A motor-driven gear wheel charges a breaker's closing spring by pushing a one-toothed ratchet on the cam shaft. This pawl rides on the wheel and does the pushing. Positions are x/y in mm from the ratchet's centre, with the pawl engaged.

- Tooth: its face lies on y = 0, from x = 54 to 60; the ratchet is 12 thick and 60 in radius.
- Pivot: a shoulder of 10 diameter and 10 length at 62.4/36.
- Return spring: pulls toward a peg at 76/2.3 with about 4 N; its other hook needs a 4 mm peg on the pawl, 30.7 from the first.
- Release: once the spring is charged, a fixed pin of 16 diameter stands at 69.2/74.5. It must by then have lifted the pawl clear of the ratchet, so that a motor running on does no harm.
- Load: 190 N m at the ratchet if the motor stalls.
- Life: 10,000 charges; 300 pieces a year.

At a stall the tooth pushes back with 190/0.057 = 3.3 kN. That force passes 5 mm inside the pivot, so it pulls the pawl deeper into the tooth, and the light spring only has to bring it there.

The pawl is flat, so it is cut from 42CrMo4 plate and drilled. Hardening protects tip and tail from wear; the bore and both faces are ground afterwards. A thickness of 9.8 mm leaves 0.2 mm of play on the 10 mm shoulder.

The neck between tip and pivot is the weakest section, about 9.8 mm wide, and the load passes 7.4 mm beside its middle. Bending and thrust add up to 3,330 x 7.4/157 + 3,330/96 = 192 MPa, well within hardened steel.

A tail ends in a 4 mm radius, centred 34 mm from the pivot, that slides on the fixed pin. The pin turns the pawl by 12°, which brings its tip 1.7 mm outside the ratchet's rim. A 4 mm hole at 76/33 takes the spring's peg, about 14 mm beside the pivot.

The model, in CadQuery:

```python
"""Drive pawl. A pawl with a tail for the lifter."""

from math import acos, atan2, cos, degrees, hypot, radians, sin
import cadquery as cq


def polar(radius, angle, about=(0, 0)):
    return (about[0] + radius * cos(radians(angle)), about[1] + radius * sin(radians(angle)))


def heading(start, end):
    return degrees(atan2(end[1] - start[1], end[0] - start[0]))


PEG_D = 4
RATCHET_TIP = 60
RATCHET_ROOT = 54
PAWL_T, PAWL_PIVOT, PAWL_BOSS, PAWL_BORE, PAWL_PEG = 9.8, polar(72, 30), 9, 10, (76, 33)  # about the ratchet's centre, with the tooth face at 0 degrees
PAWL_TAIL = polar(34, 85)
PAWL_TAIL_R = 4


def arm(root_r, tip_r, tip, at):
    """The outline of a lever from a round end at the point at to another at tip from there."""
    way, flare = heading((0, 0), tip), degrees(acos((root_r - tip_r) / hypot(*tip)))
    return (
        cq.Workplane("XY", origin=(at[0], at[1], 0))
        .moveTo(*polar(root_r, way + flare))
        .threePointArc(polar(root_r, way + 180), polar(root_r, way - flare))
        .lineTo(*polar(tip_r, way - flare, tip))
        .threePointArc(polar(tip_r, way, tip), polar(tip_r, way + flare, tip))
        .close()
    )


def make_pawl():
    """Drawn about the ratchet's centre, with its tip in a tooth."""
    body = (
        cq.Workplane("XY")
        .polyline([
            (RATCHET_ROOT, 0), (RATCHET_TIP, 0), (69, 14), (71, 27),
            (PAWL_PEG[0], PAWL_PEG[1] - 4), (PAWL_PEG[0], PAWL_PEG[1] + 4),
            (64, 43), (57, 31), (59.5, 16),
        ])
        .close()
        .extrude(PAWL_T)
        .edges("|Z").edges("<X").fillet(0.8)
    )
    pivot_boss = cq.Workplane("XY").center(*PAWL_PIVOT).circle(PAWL_BOSS).extrude(PAWL_T)
    peg_boss = cq.Workplane("XY").center(*PAWL_PEG).circle(2.5 * PEG_D / 2).extrude(PAWL_T)
    return body.union(pivot_boss).union(peg_boss)


pawl = make_pawl().union(arm(PAWL_BOSS - 1, PAWL_TAIL_R, PAWL_TAIL, PAWL_PIVOT).extrude(PAWL_T))
pawl = pawl.cut(cq.Workplane("XY").center(*PAWL_PIVOT).circle(PAWL_BORE / 2).extrude(PAWL_T))
pawl = pawl.cut(cq.Workplane("XY").center(*PAWL_PEG).circle(PEG_D / 2).extrude(PAWL_T))

result = pawl
```
